This piece carries the wire terminals of a toolless RJ45 jack and latches it into the panel. From the centre of the jack's face (y rearward, z up):

- Eight forks, 0.4 thick, up to 2.25 wide, at x ±1.35 and ±4.05, z ±5.7; shoulders at y 15.3, tips at 22.4, press tails 1.2 wide forward into a board whose rear face is at y 14.3. Eight spring contacts' soldered tails stand 0.6 out of that face, at x up to ±3.6, z ±1. Wires lie along z at y 20; each pushes 25 N forward.
- Housing: rear face y 14.2; side plates' inner faces x ±7.25, with windows y 13 to 14.5, z ±2.3. A rim under the latch, x ±5.4, z 7 to 9.2, runs back to y 15.2. Four pips at x ±6.7, z ±6 crush against this piece at y 14.3. A recess, x ±4.05, z -7 to -7.95, from y 13.1 to the rear face, takes a spigot.
- Panel: front y 8.3, hole's upper edge z 11.3. A finger frees it with under 30 N.
- Two covers turn on 2.4 mm studs, x ±6.2 to ±7.4, at y 16.6, z ±7.9, each stud pushing 50 N rearward.
- Wire cap: stops at y 22.6; its guides fill x 4.7 to 5.9 each side, z ±2, to y 14.8. Its outer brackets, z ±7.1 to ±8.2, reach forward to y 19 and are x ±5.4 wide above, ±5.9 below; it must go on one way only.

V-0, 1,000,000 a year.

Latch and snap arms both have to bend, so I mould the block in PC V0, along the axis with side slides.

The latch roots at y 17.2, which gives it 8.9 mm to the wedge. The wedge stands at z 12.5 and sinks 1.2 mm to pass the hole; at about 1.1 mm thick and 10 mm wide that takes 14 N there. A finger, nearer the root, needs more: to be tested.

Two arms, 1.2 mm thick and rooted at y 20.6, carry 0.7 mm barbs for the windows. The cap's guides stand behind them and keep them out.

Each fork drops into a tapering pocket that grips it near the tines' root, and its shoulders rest on the floor. They bear on 0.34 mm², so 25 N means 74 MPa: a point to test.

The 2.6 mm pivot holes have entry grooves with a 0.3 mm ridge. The grooves lean 30° forward, so the studs' rearward push meets a full wall with ribs behind it.

The part in FreeCAD (millimetres):

```python
"""IDC block."""

import math

import FreeCAD as App
import Part
from FreeCAD import Vector

DRAFT = 0.5
WALL = 1.1
PLAY = 0.1
FIT = 0.2  # between two mouldings, where a catch must still click in or a piece still slide
HOUSING_END = 14.2
RIM_Y = (13.9, 15.2)
LEAD_IN = 0.3
ROOM_Z = 7
PANEL_Y = (8.3, 10.4)  # keystone panel, 1.5 to 2 thick with a hole of 14.7 x 19.3, between the wedge and the housing's stop lugs
NOSE_Y = 5.8
WINDOW_Y = (13, 14.5)
BLOCK_Y = HOUSING_END + PLAY  # the block's face, on the housing's pips
IDC_HOLE = 1.1
IDC_PITCH, IDC_Z, IDC_T = 2.7, 5.7, 0.4
IDC_X = [(i - 1.5) * IDC_PITCH for i in range(4)]
IDC_Y = BLOCK_Y + 1  # their shoulders stand in the block, which so takes the wires' thrust
POCKET = (2.3, 0.65)
SWELL_W = IDC_HOLE + 0.1
IDC_PLACES = [(x, z) for z in (IDC_Z, -IDC_Z) for x in IDC_X]
BLOCK_X, BLOCK_Z = 7.15, 8.9
FLOOR_Y, BLOCK_END, ROW_T, KEY_X, KEY_Z = 16.4, 22.6, 2.6, (5.5, 6), 9.1
ROW_Z = (IDC_Z - ROW_T / 2, IDC_Z + ROW_T / 2)
SPIGOT_W, SPIGOT_Z, SPIGOT_L = 8, 7.9, 1.1
WIRE_D, WIRE_Y, WIRE_SLOT = 1, 20, 1.1  # insulated wire as it lies in the fork
ARM_T, ARM_Z, ARM_CUT, ARM_ROOT, BARB_H = 1.2, 2.25, 2.95, 20.6, 0.7
ARM_X, GUIDE_X = BLOCK_X - ARM_T, 4.7  # the cap's guides fill the room between these, and lock the arms
PIVOT_Y, PIVOT_Z, PIVOT_D, PIVOT_SNAP = 16.6, 7.9, 2.6, 0.3
GROOVE_ANGLE, GROOVE_L, RIDGE_L = 30, 3, 1.7  # the covers go on opened by this angle; lengths from the pivot
KNUCKLE_X, KNUCKLE_OUT, KNUCKLE_Z, KNUCKLE_END, KNUCKLE_BEVEL = 5.5, 7.2, 10.2, 18.9, 1.2
LATCH_W, LATCH_ROOT, LATCH_END = (9.7, 10.4), 17.2, 18.3  # width at the tip and at the root
LATCH_UNDER, LATCH_TOP, WEDGE_Z = (10.3, 10.05), (11.45, 11.1), 12.6  # heights in front and at the root; the wedge sinks 1.2 to pass a keystone hole
SEAM_GAP = 0.15
STUD_X = 6.2


def across(x0, x1, z0, z1, y0, y1, taper=0):
    """A block on a rectangle across the cable at y0, which narrows towards y1 by the taper."""
    x0, x1 = sorted((x0, x1))
    z0, z1 = sorted((z0, z1))
    d = abs(y1 - y0) * math.tan(math.radians(taper))
    if y1 > y0:
        return Part.makeWedge(x0, y0, z0, z0 + d, x0 + d, x1, y1, z1, z1 - d, x1 - d)
    return Part.makeWedge(x0 + d, y1, z0 + d, z0, x0, x1 - d, y0, z1 - d, z1, x1)


def outline(*corners):
    """A polygon; a third number rounds that corner."""
    points = [Vector(c[0], c[1], 0) for c in corners]
    turns = []
    for i, corner in enumerate(corners):
        point = points[i]
        if len(corner) == 2:
            turns.append((point,))
            continue
        r = corner[2]
        back = (points[i - 1] - point).normalize()
        ahead = (points[(i + 1) % len(points)] - point).normalize()
        half = back.getAngle(ahead) / 2
        middle = point + (back + ahead).normalize() * (r / math.sin(half) - r)
        turns.append((point + back * (r / math.tan(half)), middle, point + ahead * (r / math.tan(half))))
    edges = []
    for before, turn in zip([turns[-1], *turns], turns):
        edges.append(Part.LineSegment(before[-1], turn[0]).toShape())
        if len(turn) == 3:
            edges.append(Part.Arc(*turn).toShape())
    return Part.Face(Part.Wire(edges))


def side(x0, x1, *corners):
    """A prism from x0 to x1 on an outline in y and z."""
    face = outline(*corners)
    face.Placement = App.Placement(Vector(x0, 0, 0), App.Rotation(Vector(1, 1, 1), 120))
    return face.extrude(Vector(x1 - x0, 0, 0))


def upright(half_height, *corners):
    """A prism on an outline in x and y, as high above z = 0 as below."""
    face = outline(*corners).translated(Vector(0, 0, -half_height))
    return face.extrude(Vector(0, 0, 2 * half_height))


def up_and_down(half):
    """The corners of an upper half, followed by their mirror image."""
    return [*half, *[(u, -v, *r) for u, v, *r in reversed(half)]]


def left_and_right(half):
    return [*half, *[(-u, v, *r) for u, v, *r in reversed(half) if u]]


def pivot_holes():
    """Four holes, each with a groove whose floor leads its stud in over a low ridge. It leans forward, so the wires' thrust meets a full wall."""
    ridge = STUD_X + PIVOT_SNAP
    hole = Part.makeCylinder(PIVOT_D / 2, KNUCKLE_OUT - KNUCKLE_X, Vector(KNUCKLE_X, PIVOT_Y, PIVOT_Z), Vector(1, 0, 0))
    groove = upright(
        PIVOT_D / 2,
        (ridge, 0), (KNUCKLE_OUT, 0), (KNUCKLE_OUT, GROOVE_L), (STUD_X - PLAY, GROOVE_L), (STUD_X - PLAY, RIDGE_L + 0.6), (ridge, RIDGE_L),
    )
    leaning = App.Placement(Vector(0, PIVOT_Y, PIVOT_Z), App.Rotation(Vector(1, 0, 0), 90 + GROOVE_ANGLE))
    groove.Placement = leaning.multiply(groove.Placement)
    holes = hole.fuse(groove)
    holes = holes.fuse(holes.mirror(Vector(0, 0, 0), Vector(1, 0, 0)))
    return holes.fuse(holes.mirror(Vector(0, 0, 0), Vector(0, 0, 1)))


rim, shelf = RIM_Y[1] + SEAM_GAP, BLOCK_Z - 1

# panel latch
latch_side = side(
    -KNUCKLE_X, KNUCKLE_X,
    (NOSE_Y, LATCH_UNDER[0]), (LATCH_ROOT, LATCH_UNDER[1], 0.55), (LATCH_ROOT, BLOCK_Z, 0.55), (FLOOR_Y, BLOCK_Z), (FLOOR_Y, shelf), (LATCH_END, shelf),
    (LATCH_END, LATCH_TOP[1], 1.4), (PANEL_Y[0], LATCH_TOP[0]), (PANEL_Y[0], WEDGE_Z, 0.1), (NOSE_Y, LATCH_UNDER[0] + 0.15),
)
latch_plan = outline(*left_and_right([(LATCH_W[0] / 2, NOSE_Y, 0.3), (LATCH_W[1] / 2, LATCH_ROOT), (LATCH_W[1] / 2, LATCH_END)]))
block = latch_side.common(latch_plan.translated(Vector(0, 0, BLOCK_Z)).extrude(Vector(0, 0, WEDGE_Z))).Solids[0]
# the two flanks of its top
flanks = [e for e in block.Edges if 10 < e.CenterOfMass.y < 14 and 11 < e.CenterOfMass.z < 12]
block = block.makeFillet(0.3, flanks)

# floor, and the shelf that carries the latch
floor = side(
    -KNUCKLE_X, KNUCKLE_X,
    (BLOCK_Y, KNUCKLE_BEVEL - KNUCKLE_Z), (BLOCK_Y + KNUCKLE_BEVEL, -KNUCKLE_Z, 0.6), (FLOOR_Y, -KNUCKLE_Z), (FLOOR_Y, shelf),
    (LATCH_END, shelf), (LATCH_END, BLOCK_Z), (rim, BLOCK_Z), (rim, ROOM_Z - PLAY / 2), (BLOCK_Y, ROOM_Z - PLAY / 2),
)
block = block.fuse(floor)

# a rib stiffens the shelf
block = block.fuse(across(-WALL / 2, WALL / 2, IDC_Z, BLOCK_Z, FLOOR_Y, LATCH_END))

# spigot
block = block.fuse(across(-SPIGOT_W / 2, SPIGOT_W / 2, -SPIGOT_Z, -ROOM_Z, BLOCK_Y, BLOCK_Y - SPIGOT_L, 2 * DRAFT))

# knuckles for the covers
knuckle = up_and_down([
    (BLOCK_Y, KNUCKLE_Z - KNUCKLE_BEVEL), (BLOCK_Y + KNUCKLE_BEVEL, KNUCKLE_Z, 0.6), (KNUCKLE_END, KNUCKLE_Z, 1),
    (KNUCKLE_END, IDC_Z), (FLOOR_Y, IDC_Z),
])
for x0, x1 in ((KNUCKLE_X, KNUCKLE_OUT), (-KNUCKLE_OUT, -KNUCKLE_X)):
    block = block.fuse(side(x0, x1, *knuckle))

# two rows between two side walls
rows = across(-BLOCK_X, BLOCK_X, -ROW_Z[1], ROW_Z[1], FLOOR_Y, BLOCK_END, DRAFT)
for s in (1, -1):  # ribs behind the knuckles; the wider pair lets the cap on one way only
    for key_x, key_z in ((KEY_X[0], KEY_Z), (KEY_X[1], -KEY_Z)):
        rows = rows.fuse(across(s * key_x, s * BLOCK_X, 0, key_z, FLOOR_Y, BLOCK_END, DRAFT))
block = block.fuse(rows).removeSplitter()

for wider, depth, taper in ((PLAY, BLOCK_END - FLOOR_Y, DRAFT), (2 * LEAD_IN + PLAY, LEAD_IN, 45)):  # the well and its lead-in
    x, z = ARM_X + wider / 2, ROW_Z[0] + wider / 2
    block = block.cut(across(-x, x, -z, z, BLOCK_END, BLOCK_END - depth, taper))

# two arms are cut free, with room to spring in
for s in (1, -1):
    block = block.cut(across(s * GUIDE_X, s * ARM_X, -ARM_CUT, ARM_CUT, BLOCK_Y, FLOOR_Y))
for s in (1, -1):
    slit = [(BLOCK_Y, s * ARM_Z), (ARM_ROOT, s * ARM_Z, 0.3), (ARM_ROOT, s * ARM_CUT, 0.3), (BLOCK_Y, s * ARM_CUT)]
    for x0, x1 in ((ARM_X - PLAY, KNUCKLE_OUT), (-KNUCKLE_OUT, PLAY - ARM_X)):
        block = block.cut(side(x0, x1, *slit))

# barbs
for s in (1, -1):
    tip, nose, face = s * (BLOCK_X + BARB_H), WINDOW_Y[0] + FIT, WINDOW_Y[1]
    barb = upright(ARM_Z, (s * ARM_X, nose), (s * BLOCK_X, nose), (tip, face - 0.2), (tip, face), (s * ARM_X, face))
    block = block.fuse(barb)

block = block.cut(pivot_holes())

# holes for the forks' tails, and a recess for the springs' solder joints
block = block.cut(across(-ARM_X, ARM_X, -ARM_Z, ARM_Z, BLOCK_Y, IDC_Y))
tail_x, tail_z = (SWELL_W + PLAY) / 2, (IDC_T + PLAY) / 2
for x, z in IDC_PLACES:
    block = block.cut(across(x - tail_x, x + tail_x, z - tail_z, z + tail_z, BLOCK_Y, IDC_Y))

# pockets for the forks
for x, z in IDC_PLACES:
    block = block.cut(across(x - POCKET[0] / 2, x + POCKET[0] / 2, z - POCKET[1] / 2, z + POCKET[1] / 2, BLOCK_END, IDC_Y, DRAFT))

# wire slots
wire_slot = upright(
    ROW_Z[1],
    *left_and_right([(WIRE_SLOT / 2, WIRE_Y - WIRE_D / 2 - FIT), (WIRE_SLOT / 2, BLOCK_END - 2 * LEAD_IN), (WIRE_SLOT / 2 + LEAD_IN, BLOCK_END)]),
)
for x in IDC_X:
    block = block.cut(wire_slot.translated(Vector(x, 0, 0)))

result = block.removeSplitter()
Part.show(result)
```
